Design the double-acting piston of a small air chuck, 300 a year, which moves 6.4 mm under 0.6 MPa of moist air and gives 2,020 N either way; depths are taken from its top face in the raised position, where that face meets a 40 mm boss. It works in a 72 mm bore that is plain down to 12 mm, must stop on a floor at 18 mm after its stroke, and has a stem for a 30 mm rod seal lying between 19 and 21.6 mm, with a fixed plate at 30.5 mm below. Above, it carries and pulls a 29.96 mm hardened sleeve, which guides it, has an O-ring 2.6 mm from its lower end and takes three M4 × 12 screws 6 mm deep on an 18 mm circle, at 60, 180 and 300°; a fixed 10 mm tube runs through the middle.

Moist air, and no metal to slide on, point to stainless 303: it turns freely and needs only passivating.

The disc is 71.7 mm across and 8 mm thick, clear of the bore. Its 66 × 3 O-ring sits in a 4 mm groove, 3.5 mm below the top. The groove's lower edge is at 5.5 mm, or 11.9 mm after the stroke, so the seal stays on plain bore.

A 36 mm hub ends at 11.6 mm and meets the floor after exactly 6.4 mm.

The stem is 29.96 mm across and ends at 23 mm. That covers the rod seal when raised and still clears the plate by 1.1 mm when lowered.

A socket 5 mm deep locates the sleeve and encloses its O-ring. Below it a 6 mm web takes the screws. The stem is bored to 26 mm, so their 7 mm heads fit between its wall and the tube.

CAD program (OpenSCAD, mm):

```openscad
// Piston. Piston with its stop hub and hollow stem; z = 0 is its top

$fn = 180;
eps = 0.01;

CYLINDER_H = 31;
SEAM_CHAMFER = 0.3;
LEAD = 0.5;  // lead-in of bores and spigots
SEAL_LEAD = 1;  // the 30 degree lead-in that an O-ring passes
SEAL_LEAD_RISE = SEAL_LEAD * tan(30);
PLAY = 0.04;
BOSS_Z = 1.5;
M4_CLEAR_D = 4.5;
ROD_D = 30;
FLOOR_Z = 14.5;
PISTON_D = 71.7;
PISTON_H = 8;
PISTON_Z = CYLINDER_H + BOSS_Z;  // its top, with the jaws open
PISTON_STROKE = 6.4;
HUB_D = 36;
HUB_END = PISTON_Z - FLOOR_Z - PISTON_STROKE;  // the hub stops on the cylinder's floor
STEM_END = 23;  // below the piston's top
HOLLOW_D = 26;
PISTON_WEB = 6;
SOCKET_DEPTH = 5;
PISTON_SCREW_CIRCLE = 18;
PISTON_SEAL = [66.6, 4, -3.5];  // root diameter, width, z; stays above the relief at the stroke's end
JAW_ANGLES = [0, 120, 240];
BETWEEN_JAWS = [for (a = JAW_ANGLES) a + 60];
TUBE_WAY_D = 10.4;

r = PISTON_D / 2;
hub = HUB_D / 2;
stem = (ROD_D - PLAY) / 2;
hollow = HOLLOW_D / 2;
socket = ROD_D / 2;
ceiling = -SOCKET_DEPTH - PISTON_WEB;

// The ring that an O-ring's groove takes out of a shaft of face_d.
module seal_groove(seal, face_d) {
    root_r = seal[0] / 2;
    width = seal[1];
    rotate_extrude()
        translate([root_r, seal[2] - width / 2])
            square([face_d / 2 + 0.5 - root_r, width]);
}

module piston() {
    difference() {
        rotate_extrude()
            polygon([
                [TUBE_WAY_D / 2, -SOCKET_DEPTH],
                [socket, -SOCKET_DEPTH],
                [socket, -SEAL_LEAD],
                [socket + SEAL_LEAD_RISE, 0],
                [r - LEAD, 0],
                [r, -LEAD],
                [r, LEAD - PISTON_H],
                [r - LEAD, -PISTON_H],
                [hub, -PISTON_H],
                [hub, SEAM_CHAMFER - HUB_END],
                [hub - SEAM_CHAMFER, -HUB_END],
                [stem, -HUB_END],
                [stem, SEAL_LEAD - STEM_END],
                [stem - SEAL_LEAD_RISE, -STEM_END],
                [hollow + SEAM_CHAMFER, -STEM_END],
                [hollow, SEAM_CHAMFER - STEM_END],
                [hollow, ceiling],
                [TUBE_WAY_D / 2, ceiling]
            ]);
        seal_groove(PISTON_SEAL, PISTON_D);
        for (a = BETWEEN_JAWS)
            rotate([0, 0, a])
                translate([PISTON_SCREW_CIRCLE / 2, 0, ceiling - eps])
                    cylinder(d = M4_CLEAR_D, h = PISTON_WEB + 2 * eps);
    }
}

piston();
```
